Inside a flat servo gearbox, this wheel has to reach down round a fixed post: its teeth mesh low, but its shaft starts on top of the post. From the top face of the wheel below it, the driving pinion's teeth (12, module 0.3, 20°, shift +0.4, hard steel, 9 mm away) run from 0 to 1.75 mm, and the ratio is 4 : 1; the post is 6.1 across and ends at 3.4, with a 3.5 bush up to 3.6. Its own hardened pinion stands on that bush, with 11 teeth of module 0.4 turned down to 4.72 across up to 5.3; another gear comes within 5.25 of the axis above 2.0, and a further wheel covers the space from 5.65. Stall brings 36 N to the teeth and 0.24 N m to the pinion, and the yearly need is 20,000.

A flat disc can't join a low mesh to a high shaft, so the wheel is a hat. Its brim has the 48 teeth and is 1.4 thick, starting 0.3 above the wheel below. It ends under the gear that comes within 5.25 of the axis.

Above the brim the hat narrows to 8.6 across, which passes that gear. The bore is 6.8, so the wall is 0.9 and the post has over 0.35 of air all round. The roof is 1.6 thick and broached to the form of the pinion's turned-down teeth, 0.02 tight, to carry 0.24 N m without slip.

It's turned from 42CrMo4 bar, broached, hobbed, then hardened and tempered to 42 HRC. That is strong enough for 36 N a tooth and stays softer than the pinions, whose few teeth meet the load more often. The teeth are cut 0.02 thin to run free.

The part in build123d (millimetres):

```python
"""Second wheel. The hat that covers the post; its brim has the teeth.

Origin: on its axis, at the brim's underside, which is 0.3 above the top face of the wheel below.
"""

from math import acos, cos, degrees, pi, radians, sin, tan
from typing import NamedTuple
from build123d import *

LEAD_IN = 0.3
PRESSURE_ANGLE, BACKLASH = 20, 0.01  # a gear's teeth are cut this much thin, unless it is given a backlash of its own
SECOND_BACKLASH = 0.02


class Gear(NamedTuple):
    """An involute spur gear; shift is in modules."""

    module: float
    teeth: int
    shift: float
    backlash: float = BACKLASH

    def radius(self, addendum):
        return self.module * (self.teeth / 2 + self.shift + addendum)

    @property
    def tip(self):
        return self.radius(1)

    @property
    def root(self):
        return self.radius(-1.25)

    @property
    def base(self):
        return self.module * self.teeth / 2 * cos(radians(PRESSURE_ANGLE))

    @property
    def flank_foot(self):
        return max(self.base, self.radius(-0.8))

    def half_tooth(self, r):
        """Half the angle that a tooth takes at radius r, in degrees."""
        rack, roll = radians(PRESSURE_ANGLE), acos(min(1, self.base / r))
        thickness = pi / 2 + 2 * self.shift * tan(rack) - self.backlash / self.module
        return degrees(thickness / self.teeth + tan(rack) - rack - tan(roll) + roll)


SECOND_WHEEL = Gear(0.3, 48, -0.4, SECOND_BACKLASH)
SECOND_PINION = Gear(0.4, 11, 0.4)
SECOND_WHEEL_L = 1.4
HAT_D = 8.6
HAT_BORE = 6.8
HAT_DEPTH = 3.4
HAT_HEIGHT = 5
STUB_PRESS = 0.02


def polar(r, angle):
    return r * cos(radians(angle)), r * sin(radians(angle))


def turned(*profile):
    """The solid that an outline of (radius, z) sweeps round the z axis."""
    with BuildPart() as solid:
        with BuildSketch(Plane.XZ):
            Polygon(*profile, align=None)
        revolve(axis=Axis.Z)
    return solid.part


def seat(d, mouth, bottom, lead=LEAD_IN, narrowing=0):
    """A bore with a lead-in at its mouth."""
    inward = lead if bottom > mouth else -lead
    return turned((0, mouth), (d / 2 + lead, mouth), (d / 2, mouth + inward), (d / 2 - narrowing, bottom), (0, bottom))


def toothed(gear):
    """A gear's outline, with round roots and one tooth on +x."""
    pitch = 360 / gear.teeth
    radii = [gear.flank_foot + (gear.tip - gear.flank_foot) * step for step in (0, 0.1, 0.35, 0.65, 1)]
    rising = [polar(r, -gear.half_tooth(r)) for r in radii]
    falling = [polar(r, gear.half_tooth(r)) for r in reversed(radii)]
    with BuildLine() as tooth:
        Spline(*rising)
        ThreePointArc(rising[-1], (gear.tip, 0), falling[0])
        Spline(*falling)
        ThreePointArc(falling[-1], polar(gear.root, pitch / 2), polar(radii[0], pitch - gear.half_tooth(radii[0])))
    return Face(Wire([edge.rotate(Axis.Z, k * pitch) for k in range(gear.teeth) for edge in tooth.edges()]))


def stub_hole(pinion):
    """Corners of the broached hole that takes a pinion's turned-down teeth, tight on their crests and flanks."""
    pitch, foot, crest = 360 / pinion.teeth, pinion.flank_foot, pinion.radius(0) - STUB_PRESS / 2
    flank = [(r, pinion.half_tooth(r) - degrees(STUB_PRESS / 2 / r)) for r in (foot, crest)]
    side = [(pinion.radius(-1.1), flank[0][1] + pitch / 12), *flank]
    tooth = [(r, -angle) for r, angle in side] + side[::-1] + [(pinion.root, pitch / 2)]
    return [polar(r, k * pitch + angle) for k in range(pinion.teeth) for r, angle in tooth]


with BuildPart() as wheel:
    extrude(toothed(SECOND_WHEEL), amount=SECOND_WHEEL_L, dir=(0, 0, 1))
    Cylinder(HAT_D / 2, HAT_HEIGHT, align=(Align.CENTER, Align.CENTER, Align.MIN))
    chamfer(wheel.edges().group_by(Axis.Z)[-1], LEAD_IN)
    add(seat(HAT_BORE, 0, HAT_DEPTH), mode=Mode.SUBTRACT)
    with BuildSketch():
        Polygon(*stub_hole(SECOND_PINION), align=None)
    extrude(amount=HAT_HEIGHT, mode=Mode.SUBTRACT)

result = wheel.part
```
